On a tote robot, the bracket of the front tote stop must be clamped to a steel tab of the frame, although a 3 mm plastic deck cover lies in between. This part fills the gap through a 51 x 34 mm window in the cover, which leaves 1.5 mm all round the part. Datum: the tab's top face and the line of its two M6 screws, which stand 32 mm apart. The cover's underside lies on the tab's level, and the bracket's foot is 56 mm wide and reaches from 31 mm ahead of the screws to 10 mm behind. A full tote on the stop tips the bracket forward: 400 N, 368 mm ahead of the screws. The cover must stay free, also when it is fitted a little off. One per robot makes 400 a year, in dry halls.

If the bracket clamped the plastic, the cover would creep and the screws would loosen. A metal plate thicker than the cover takes the clamping force instead: 4 mm, which leaves 1 mm between bracket and cover.

Its front edge matters most, because the bracket pivots there. At 23 mm ahead of the screws, the tote gives 400 x (368 - 23) = 138 Nm, and the two screws pull with 138 / 0.023 = 6 kN in all. The edge presses back with about 6.4 kN. Over the 48 mm width and some 10 mm of depth, that is 13 MPa, little for 5052 aluminium.

The plate measures 48 x 31 mm, smaller than the bracket's foot, so the foot hides the window round it. Its corners have a 3.5 mm radius, which lets a router cut a matching window with an even gap. Two 6.6 mm holes clear the screws. Laser-cut sheet needs only deburring, so that both faces lie flat.

The part in FreeCAD (millimetres):

```python
"""Strip spacer, placed as in the robot: the tab's top face is at z = 209, the screws' line at y = -33, and the front is toward -y."""

import FreeCAD as App
import Part
from FreeCAD import Vector

DECK_Z = 212
WALL = 3
UNDER_DECK = DECK_Z - WALL
SPACER_T = 4
SPACER_R = 3.5
SEAT_Z = UNDER_DECK + SPACER_T  # what stands on the deck stands on a spacer on the frame, clear of the plastic
STRIP_FOOT_SCREW = (16, -33)
SPACER_X = 24
SPACER_Y = (-56, -25)
CLEAR = {3: 3.4, 4: 4.5, 5: 5.5, 6: 6.6, 8: 9}
Z = Vector(0, 0, 1)
SIDES = (-1, 1)


def mirrored(x, y, z):
    return [Vector(s * x, y, z) for s in SIDES]


places = mirrored(*STRIP_FOOT_SCREW, UNDER_DECK)

part = Part.makeBox(
    2 * SPACER_X,
    SPACER_Y[1] - SPACER_Y[0],
    SEAT_Z - UNDER_DECK,
    Vector(-SPACER_X, SPACER_Y[0], UNDER_DECK),
)
corners = [e for e in part.Edges if e.BoundBox.ZLength > SPACER_T / 2]
part = part.makeFillet(SPACER_R, corners)

holes = [Part.makeCylinder(CLEAR[6] / 2, SPACER_T, p, Z) for p in places]
result = part.cut(holes)
Part.show(result)
```
